A machine cabinet needs 800 rails a year to tie its two sides together under a heavy table top; each lies across two side rails, 40 mm wide and 857 mm apart between centres, to which it is welded, and its ends meet side sheets whose inner faces are 897 mm apart. Most of them also carry a flat bar, 40 mm wide, that is welded along the top and supports the table; allow for 1,000 N at mid-span and less than 1 mm of sag. The table top lies 52 mm above the side rails and the bar takes 12 mm of that, which leaves 40 mm of height for the rail; the finished frame is powder coated for indoor use.

The rail is a beam on two supports with a flat top for a welded bar, so a square tube suits it better than an open section. I saw it from 40 x 40 x 3 mm S235 tube, 897 mm long, which fills the width between the side sheets and is as wide as the bar.

At mid-span the moment is 1,000 × 0.857 / 4 = 214 N m. The stress there is about 49 MPa, with the vent hole taken off, and the sag is about 0.7 mm.

The side sheets cover both ends, so air heated by welding needs a way out. A 4.2 mm hole in the middle of one wall provides it; that wall faces down. Sawing and one drilled hole are all the work, and the rail needs no left or right hand.

CAD program (build123d, mm):

```python
"""Top cross rail, drawn standing along z with one end on z = 0; its -y wall faces down in the frame."""

from build123d import *

Y = Vector(0, 1, 0)
RIVET_NUT = (7, 12)
HALF = 450
SHEET = 1.5  # thickness of the side sheets
INNER = HALF - SHEET
TUBE, TUBE_WALL, TUBE_R, VENT_D = 40, 3, 5, 4.2  # frame


def boss(spots, way, d, length, mode=Mode.ADD):
    with Locations(*[Plane(spot, z_dir=way) for spot in spots]):
        Cylinder(d / 2, length, align=(Align.CENTER, Align.CENTER, Align.MIN), mode=mode)


def drill(spots, way, d, depth):
    boss(spots, way, d, depth, Mode.SUBTRACT)


length = 2 * INNER
nuts = ()

with BuildPart() as tube:
    with BuildSketch():
        RectangleRounded(TUBE, TUBE, TUBE_R)
        RectangleRounded(TUBE - 2 * TUBE_WALL, TUBE - 2 * TUBE_WALL, TUBE_R - TUBE_WALL, mode=Mode.SUBTRACT)
    extrude(amount=length)
    drill([(0, -TUBE / 2, length / 2)], Y, VENT_D, TUBE_WALL)
    if nuts:
        drill([(0, TUBE / 2, z) for z in nuts], -Y, RIVET_NUT[0], TUBE_WALL)

result = tube.part
```
